- Joins the end of a floor runner to a cross tube in the frame of a portable seat.
- Datum: the runner's end face, on its axis. The runner is aluminium tube, 19 mm outside and 16 mm bore.
- The cross tube is also 19 mm. It lies level and square to the runner, with its axis 12.5 mm beyond the datum.
- A 4.8 x 38 mm tapping screw comes through the cross tube from its far side, along the runner's axis. Its tip ends 16 mm inside the runner.
- A 1,470 N sitter is shared by four such joints: about 370 N downward across each. Tipping the seat reverses this with about 180 N.
- The joint must not pull out when the seat is lifted by the cross tube.
- Outdoors, wet.
- 240,000 a year.

The joint has to hold a round tube against a square-cut end and give a tapping screw something to bite. At 240,000 a year I mould it in glass-filled nylon.

A 3 mm collar fills the gap between the tubes. Above it, horns rise 5 mm round the cross tube, so the 370 N goes into the cradle and not only into the screw. The stem is 34 mm long and 0.045 mm over the bore's radius, for a push fit. The screw's 3.8 mm pilot runs in a 10.2 mm boss, 18 mm deep, which covers the tip at 16 mm. Pockets round the boss leave four 5 mm ribs, so the walls stay moderate and shrink evenly. Beyond the boss the stem is hollow.

A push fit alone could creep out, so a 3 mm cross hole 27 mm in takes a spring pin through both runner walls, well clear of the screw.

The part in CadQuery (millimetres):

```python
"""Runner plug. Cradles a cross tube and takes the screw that joins them. Its stem is cored to four ribs round the screw, and pinned well beyond its tip"""

from math import radians, tan
import cadquery as cq

TUBE = 19
TUBE_WALL = 1.5
TUBE_R, BORE_R = TUBE / 2, TUBE / 2 - TUBE_WALL
PILOT = 3.8
RUNNER_COLLAR = 3
PLUG_HORN = 5
CRUSH = 0.045
BOSS = 10.2
RUNNER_STEM, RUNNER_PIN_AT, RUNNER_BOSS, STEM_RIB = 34, 27, 18, 5
PIN = 3
RUNNER_HOLLOW = (-RUNNER_BOSS, RUNNER_STEM, 4.5)
SIDES = (1, -1)


def turned(*outline):
    return cq.Workplane("XZ").polyline(outline).close().revolve(360, (0, 0), (0, 1))


def stem_hollow(top, length, mouth, draft=0.6):
    r = mouth - (length + top) * tan(radians(draft))
    return turned((0, top), (r - 0.8, top), (r, top - 0.8), (mouth, -length), (0, -length))


def plug_seat(collar, radius):
    """The round that a plug cradles, collar above the tube's end."""
    return cq.Workplane("XZ", origin=(0, 0, collar + radius)).circle(radius).extrude(TUBE, both=True)


def plug_body(height, stem_r, stem):
    """A collar on the tube's end, and a stem that fills its bore, with a lead-in"""
    return turned((0, height), (TUBE_R, height), (TUBE_R, 0), (stem_r, 0), (stem_r, 1.5 - stem), (stem_r - 0.7, -stem), (0, -stem))


def runner_seat():
    """The runner plug's cradle, the screw's pilot and the pocket round its boss."""
    top = RUNNER_COLLAR + 0.5
    tip_r = PILOT / 2 - (RUNNER_BOSS + top) * tan(radians(0.55))
    pocket = turned((BOSS / 2 + 0.1, 2.4), (TUBE_R - 2.3, 2.4), (TUBE_R - 2.1, 2 * PLUG_HORN + 2), (BOSS / 2 - 0.1, 2 * PLUG_HORN + 2))
    pilot = turned((0, top), (PILOT / 2, top), (tip_r, -RUNNER_BOSS), (0, -RUNNER_BOSS))
    return plug_seat(RUNNER_COLLAR, TUBE_R).union(pocket).union(pilot)


def rib_core(side):
    """The drafted core between two ribs of the stem."""
    width, height = BORE_R, RUNNER_BOSS / 2 + 1
    spread = 2 * BORE_R * tan(radians(1))
    return (
        cq.Workplane("XZ", origin=(side * (STEM_RIB + BORE_R) / 2, -STEM_RIB / 2, -RUNNER_BOSS / 2 - 2))
        .rect(width, height)
        .workplane(offset=BORE_R)
        .rect(width + spread, height + spread)
        .loft(ruled=True)
    )


part = plug_body(RUNNER_COLLAR + PLUG_HORN, BORE_R + CRUSH, RUNNER_STEM)
for s in SIDES:
    core = rib_core(s)
    part = part.cut(core).cut(core.rotate((0, 0, 0), (0, 0, 1), 180))

boss = cq.Workplane("XY").circle(BOSS / 2).extrude(-RUNNER_BOSS)
pin = cq.Workplane("XZ", origin=(0, 0, -RUNNER_PIN_AT)).circle(PIN / 2).extrude(TUBE_R + 0.5, both=True)

result = part.union(boss).cut(runner_seat()).cut(stem_hollow(*RUNNER_HOLLOW)).cut(pin)
```
